The mast of a service robot is a closed box, 28 mm deep, which carries a console at its top and a camera housing below that. This task is the box's front wall.

Heights are from the top of the mast's base plate.

- It stands on the base plate between two side walls of 3 mm aluminium, 214 mm apart inside.
- The console's sloping back crosses the front face at 699 mm.
- The camera housing takes two M4 screws from the front, at 628 mm, 56 mm either side of the middle.
- Two 3.5 mm camera leads, with plugs up to 20 mm across, pass into the mast behind the housing.
- The inside cannot be reached once the box is closed.
- People pull at a handle on the mast with 300 N, 509 mm up.
- Indoors; 100 a year.

This is a flat wall that closes a box, so it is a plain laser-cut blank of 5052 aluminium, 214 mm wide and 699 mm high. It is 3 mm thick like the side walls, which makes even welds along both edges. The top edge is cut square, and stops where the front face meets the console's back.

As one side of a box 28 mm deep it has an easy load. The handle's 153 N m at the base, on a section modulus of about 15,000 mm³, gives 10 MPa.

No spanner can reach inside later, so the camera screws need captive threads. Two 5.4 mm holes take self-clinching M4 nuts, pressed in before the box is welded. They are drilled, because such nuts need a round, accurate hole. A 24 mm hole midway between them passes the plugs.

The model, in FreeCAD:

```python
"""Mast front. Here z is measured from the floor, and the top of the base plate is at z = 357; the robot's front is -x."""

from math import radians, tan

import FreeCAD as App
import Part
from FreeCAD import Vector

SIDES = (-1, 1)
CLINCH = {4: (5.4, 7.9, 2), 6: (8.7, 11, 4)}  # self-clinching nuts: shank, body, height
BODY_L = 800
TOP_Z = 345
MAST_X = -356
MAST_W = 220
MAST_T = 3
MAST_FOOT_T = 12
MAST_Z = TOP_Z + MAST_FOOT_T
CONSOLE_AT = (-371, 1024)
CONSOLE_TILT = 25
POD_W = 96
POD_EAR = 16
POD_EAR_Z = 985
POD_WAY_D = 24


def drill(shape, spots, d):
    """Holes through all."""
    return shape.cut([
        Part.makeCylinder(d / 2, 2 * BODY_L, Vector(MAST_X - BODY_L, y, z), Vector(1, 0, 0))
        for y, z in spots
    ])


def under_console(x):
    return CONSOLE_AT[1] + (x - CONSOLE_AT[0]) / tan(radians(CONSOLE_TILT))


SKIN_HALF = MAST_W / 2 - MAST_T
POD_SCREWS = [(s * (POD_W + POD_EAR) / 2, POD_EAR_Z) for s in SIDES]

skin = Part.makeBox(MAST_T, 2 * SKIN_HALF, under_console(MAST_X) - MAST_Z, Vector(MAST_X, -SKIN_HALF, MAST_Z))
skin = drill(skin, POD_SCREWS, CLINCH[4][0])
skin = drill(skin, [(0, POD_EAR_Z)], POD_WAY_D)

result = skin
Part.show(result)
```
